A racing quadcopter's nose housing, which holds and protects its camera. In mm: x aft from rotor centre, y right, z up from floor.

- Frame: nose face at x −19, with a tongue 18 wide, top z 20.1, reaching inside. Two 1.4 × 8 screws enter the frame's underside, z 15.4, from below at (−17.2, ±11.8).
- Camera, fitted from behind: boards 18 × 13.4 centred on y 0, z 13.4, from x −26.6 to −21.1. Lens 10.2 across, to x −36.7.
- Antenna stem, 2.2, rises at x −24.4 and needs side support. A frame finger 2.4 wide closes behind it at z 20.5–22.
- Channel button at (−24.1, −7), pressed from above. Leads enter on the right at x −22.2, z 16.4.
- A removable 3.0 guard rod stands at x −29.2, its foot at z 19.5.
- Load 4 N down; 1.5 W of heat in 45 °C air.
- Yearly need: 300.

A box with 1.1 mm walls follows the boards with 0.2 mm play and is open at the back, where the camera enters. A cone covers the lens and ends 0.3 mm ahead of it, so the rim meets a wall first. Sintered PA12 suits 300 a year, because windows on four sides would need slides in a mould.

The frame's tongue supports the roof from inside, so a knock is not left to the two screw lugs alone. The lugs are 4.2 mm deep, which leaves 3.8 mm of each screw in the frame.

A wide slot lets the stem slide in. Low in it, a saddle holds the stem in front and at both sides with 0.1 mm play, up to z = 22.

Four slots in the floor let air rise past both boards and out by the button window and stem slot. The guard's seat is reamed to 2.97 mm for a light press fit. A 1.5 mm hole below it, for knocking out a broken stub, runs on down through the floor at x −29.2, y 0. If it ended in the space round the lens, 1.3 mm of solid floor would keep a straight punch from the stub. A 1.2 mm punch goes in from below with the camera out.

The model, in FreeCAD:

```python
"""Camera pod."""

import math

import FreeCAD as App
import Part
from FreeCAD import Vector

FRAME_Z = 15.4
BODY_NOSE = -19
PLAY, LEAD_IN = 0.2, 0.3
CLEAR_D = 1.7
POD_SCREW = (-17.2, 11.8)
LENS_Z, POD_FRONT, POD_W, POD_H = 13.4, -30, 20.6, 16
CONE_L, CONE_D, CONE_ROUND, LENS_OPENING = 7, 13, 0.5, 10.6
STEM_SLOT_W, STEM_SLOT_X = 6.4, -26.2
BUTTON_WINDOW, BUTTON_AT = (3.4, 4), (-24.7, -7)
LEAD_SLOT, LEAD_SLOT_AT = (4, 1.8), (-23.4, 16.4)
POD_WALL, CONE_CORE, LUG_D, LUG_H = 1.1, 3.4, 4.4, 4.2
VENT_SLOT, VENT_SLOTS, VENT_PITCH, VENT_X = (5.4, 2.6), 4, 4, -22.9
SADDLE_Z, SADDLE_PLAY = 22, 0.1
GUARD_X = -29.2
GUARD_Z = 23.5
GUARD_SUNK, GUARD_SEAT_D, GUARD_BOSS_W, DRAIN_D = 4, 2.97, 6, 1.5
STEM_X, STEM_D = -24.4, 2.2  # RG405
CAMERA_T = 0.8
CAMERA_GAP = 2.5
SENDER_FRONT = STEM_X + STEM_D / 2
CAMERA_X = SENDER_FRONT - CAMERA_GAP - CAMERA_T


def slot(overall, width, height):
    """Upright slot along x, centred on the origin, from z = 0 up."""
    r = width / 2
    c = overall / 2 - r
    edges = [
        Part.LineSegment(Vector(-c, -r, 0), Vector(c, -r, 0)).toShape(),
        Part.Arc(Vector(c, -r, 0), Vector(c + r, 0, 0), Vector(c, r, 0)).toShape(),
        Part.LineSegment(Vector(c, r, 0), Vector(-c, r, 0)).toShape(),
        Part.Arc(Vector(-c, r, 0), Vector(-c - r, 0, 0), Vector(-c, -r, 0)).toShape(),
    ]
    return Part.Face(Part.Wire(edges)).extrude(Vector(0, 0, height))


def stem_slot(x, z):
    """Slot with rounded corners that runs back from x and up from z."""
    box = Part.makeBox(length, STEM_SLOT_W, POD_H, Vector(x, -STEM_SLOT_W / 2, z))
    return box.makeFillet(STEM_D, [e for e in box.Edges if e.BoundBox.ZLength > POD_H / 2])


def rectangle(w, h, z):
    """Wire of a rectangle centred on the z axis."""
    return Part.makePolygon([Vector(-w / 2, -h / 2, z), Vector(w / 2, -h / 2, z),
                             Vector(w / 2, h / 2, z), Vector(-w / 2, h / 2, z),
                             Vector(-w / 2, -h / 2, z)])


# Frame of the front: x to the side (+Y), y up (+Z), z to the back (+X)
front = App.Placement(Vector(POD_FRONT, 0, LENS_Z), App.Rotation(Vector(1, 1, 1), 120))
length, seat = BODY_NOSE - POD_FRONT, CAMERA_X - POD_FRONT

# Box, barrel and nose cone, flat underneath
box = Part.makeBox(POD_W, POD_H, length, Vector(-POD_W / 2, -POD_H / 2, 0))
barrel = Part.makeCylinder(POD_W / 2 - PLAY / 2, length)
cone = Part.makeCone(CONE_D / 2, POD_W / 2 - PLAY / 2, CONE_L, Vector(0, 0, -CONE_L))
cone = cone.makeFillet(CONE_ROUND, [e for e in cone.Edges if e.CenterOfMass.z < -CONE_L + 0.01])
below = Part.makeBox(POD_W + 2, POD_H, CONE_L + length + 2,
                     Vector(-POD_W / 2 - 1, -1.5 * POD_H, -CONE_L - 1))
pod = box.multiFuse([barrel, cone]).cut(below).removeSplitter()
pod.Placement = front

# Lugs that reach under the front arms
screw = Vector(POD_SCREW[0], POD_SCREW[1], FRAME_Z)
lug_r = LUG_D / 2
inner_front = Vector(BODY_NOSE - LUG_D, POD_W / 2 - POD_WALL, FRAME_Z)
inner_back = Vector(POD_SCREW[0], POD_W / 2 - POD_WALL + PLAY, FRAME_Z)
outer_front = Vector(BODY_NOSE - LUG_D, POD_W / 2, FRAME_Z)


def tangent_point(p, side):
    """Where the tangent from p touches the lug's round end."""
    d = p - screw
    a = math.atan2(d.y, d.x) + side * math.acos(lug_r / d.Length)
    return screw + Vector(lug_r * math.cos(a), lug_r * math.sin(a), 0)


arc_start, arc_end = tangent_point(inner_back, 1), tangent_point(outer_front, -1)
outline = Part.Wire([
    Part.LineSegment(inner_front, inner_back).toShape(),
    Part.LineSegment(inner_back, arc_start).toShape(),
    Part.Arc(arc_start, screw + Vector(lug_r, 0, 0), arc_end).toShape(),
    Part.LineSegment(arc_end, outer_front).toShape(),
    Part.LineSegment(outer_front, inner_front).toShape(),
])
lug = Part.Face(outline).extrude(Vector(0, 0, -LUG_H))
lug = lug.cut(Part.makeCylinder(CLEAR_D / 2, LUG_H + 2, screw - Vector(0, 0, LUG_H + 1)))
pod = pod.multiFuse([lug, lug.mirror(Vector(0, 0, 0), Vector(0, 1, 0))]).removeSplitter()

# Camera pocket, open at the back
pocket_w, pocket_h = POD_W - 2 * POD_WALL, POD_H - 2 * POD_WALL
pocket = Part.makeBox(pocket_w, pocket_h, BODY_NOSE - CAMERA_X,
                      Vector(-pocket_w / 2, -pocket_h / 2, seat))
pocket.Placement = front
pod = pod.cut(pocket)

# The cone is cored out round the lens, but for the guard's boss
core_l = seat + CONE_CORE
core = Part.makeCylinder(POD_H / 2 - POD_WALL - PLAY, core_l, Vector(0, 0, seat - core_l))
core = core.cut(Part.makeBox(GUARD_BOSS_W, POD_H, core_l + 2,
                             Vector(-GUARD_BOSS_W / 2, 0, seat - core_l - 1)))
core.Placement = front
pod = pod.cut(core)

# Lens opening, and the pocket's lead-in
opening = Part.makeCylinder(LENS_OPENING / 2, seat + CONE_L, Vector(0, 0, -CONE_L))
opening.Placement = front
pod = pod.cut(opening)
grow = 2 * LEAD_IN * math.tan(math.radians(30))
lead_in = Part.makeLoft([rectangle(pocket_w, pocket_h, length - LEAD_IN),
                         rectangle(pocket_w + grow, pocket_h + grow, length)], True, True)
lead_in.Placement = front
pod = pod.cut(lead_in).removeSplitter()

# Seat of the antenna guard, reamed to a light press fit, with a lead-in and a hole, on through the floor, to knock out a broken stub
pod = pod.cut(Part.makeCylinder(GUARD_SEAT_D / 2, 2 * GUARD_SUNK, Vector(GUARD_X, 0, GUARD_Z - GUARD_SUNK)))
pod = pod.cut(Part.makeCylinder(DRAIN_D / 2, GUARD_Z, Vector(GUARD_X, 0, 0)))
pod = pod.cut(Part.makeCone(GUARD_SEAT_D / 2 - LEAD_IN, GUARD_SEAT_D / 2 + 3 * LEAD_IN, 4 * LEAD_IN,
                            Vector(GUARD_X, 0, GUARD_Z - 2 * LEAD_IN)))

# Slot for the antenna's stem
pod = pod.cut(stem_slot(STEM_SLOT_X, SADDLE_Z))

# Window over the channel button; low in the slot, a saddle holds the stem in front and at both sides
window_z = LENS_Z + POD_H / 4
pod = pod.cut(Part.makeBox(BUTTON_WINDOW[0], BUTTON_WINDOW[1], POD_H,
                           Vector(BUTTON_AT[0] - BUTTON_WINDOW[0] / 2,
                                  BUTTON_AT[1] - BUTTON_WINDOW[1] / 2, window_z)))
saddle_d = STEM_D + 2 * SADDLE_PLAY
saddle = slot(length + saddle_d, saddle_d, POD_H).translated(Vector(STEM_X + length / 2, 0, window_z))
pod = pod.cut(saddle.fuse(stem_slot(SENDER_FRONT, window_z))).removeSplitter()

# Vents in the floor: air rises along both boards and leaves by the window and the slot
for i in range(VENT_SLOTS):
    y = (i - (VENT_SLOTS - 1) / 2) * VENT_PITCH
    pod = pod.cut(slot(*VENT_SLOT, POD_WALL).translated(Vector(VENT_X, y, LENS_Z - POD_H / 2)))

# Slot in the right wall for the camera's leads
leads = slot(*LEAD_SLOT, POD_W).rotated(Vector(0, 0, 0), Vector(1, 0, 0), -90)
pod = pod.cut(leads.translated(Vector(LEAD_SLOT_AT[0], 0, LEAD_SLOT_AT[1])))

result = pod.removeSplitter()
Part.show(result)
```
